A drone's instrument tray hangs from two level rails, and four of these join tray to rails. Each rail is a 10 mm thin-walled tube whose axis runs 12 mm above the tray's top face. The tray is 2 mm thick. Along the rail, the face of a rubber grommet stands 6 mm from the middle of your piece; bear against it, so that the tray can't creep. Above, the hub plate is 15 mm over the rail's axis. The outboard side is free for 18 mm from the axis.

The rails are pushed in endwise after the clamps are on the tray, and the tray has to come off in the field with hand tools. The payload is 1.5 kg and lands at up to three times its weight, so 11 N each. Twenty a year.

A thin-walled rail must be gripped all round, not pinched by a screw. I make a slit block, printed in PA12 powder, with a 10 mm bore and a 1.2 mm slit on the outboard side. One M3 bolt comes up through the tray, 10.5 mm from the rail's axis. It closes the slit and holds the block down, so one bolt does both.

The nut has a nylon insert, so that it can't shake loose; first measure the torque that turns it before it seats. At 0.15 N m above that, gentle enough for nylon, the bolt pulls about 250 N. Even if the rail felt no more than that, friction of 0.2 on two sides would hold 100 N, against a load of 11 N.

The block is 12 mm long, so its end meets the grommet. Only 2 mm of nylon passes over the rail, which lets the upper jaw bend; 7 mm lies below it. The lug stops 5 mm above the axis to leave room for the nut under the hub. Both ends of the bore flare to guide the rail in.

The model, in FreeCAD:

```python
"""Rail clamp. A slit block on the tray; its bolt draws it shut on the rail."""

import FreeCAD as App
import Part
from FreeCAD import Vector

SHEET = 2                                   # the plates
ROD_D = 10
LEAD_IN = 0.5
M3_CLEAR = 3.4
RAIL_Z = 201
SADDLE_L, SADDLE_BOLT, SADDLE_TOP, SADDLE_LUG = 12, 10.5, 7, 5      # rail clamps, tray and posts
SENSOR_Z, POST_L = 130, 55
SENSOR_TOP = SENSOR_Z + SHEET
TRAY_Z = SENSOR_TOP + POST_L
X, Z = Vector(1, 0, 0), Vector(0, 0, 1)
ALONG_X = App.Rotation(Z, X)


def mouth(d):
    """The lead-in of a bore that starts on z = 0 and runs to -z."""
    return Part.makeCone(d / 2 - 0.1, d / 2 + LEAD_IN, LEAD_IN + 0.1, Vector(0, 0, -LEAD_IN - 0.1))


SIDES = [App.Rotation(Z, 180), App.Rotation(Z, 0)]      # toward the bore's two ends

low = TRAY_Z + SHEET - RAIL_Z
points = [(-7.5, low), (SADDLE_BOLT + 4.5, low), (SADDLE_BOLT + 4.5, SADDLE_LUG), (SADDLE_BOLT - 4.5, SADDLE_LUG),
          (3, SADDLE_TOP), (-4, SADDLE_TOP), (-7.5, 3.5)]
outline = Part.makePolygon([Vector(-SADDLE_L / 2, y, z) for y, z in points + points[:1]])
part = Part.Face(outline).extrude(X * SADDLE_L)
corners = [e for e in part.Edges if abs(e.CenterOfMass.x) < 1e-6]   # the edges along x
part = part.makeFillet(1, corners)

part = part.cut(Part.makeCylinder(ROD_D / 2, SADDLE_L, Vector(-SADDLE_L / 2, 0, 0), X))
part = part.cut(Part.makeBox(SADDLE_L, 2 * SADDLE_BOLT, 1.2, Vector(-SADDLE_L / 2, 0, -0.6)))
for side in SIDES:
    place = App.Placement(Vector(), side) * App.Placement(Vector(SADDLE_L / 2, 0, 0), ALONG_X)
    part = part.cut(mouth(ROD_D).transformed(place.toMatrix()))
part = part.cut(Part.makeCylinder(M3_CLEAR / 2, SADDLE_TOP - low + 2, Vector(0, SADDLE_BOLT, low - 1)))

result = part
Part.show(result)
```
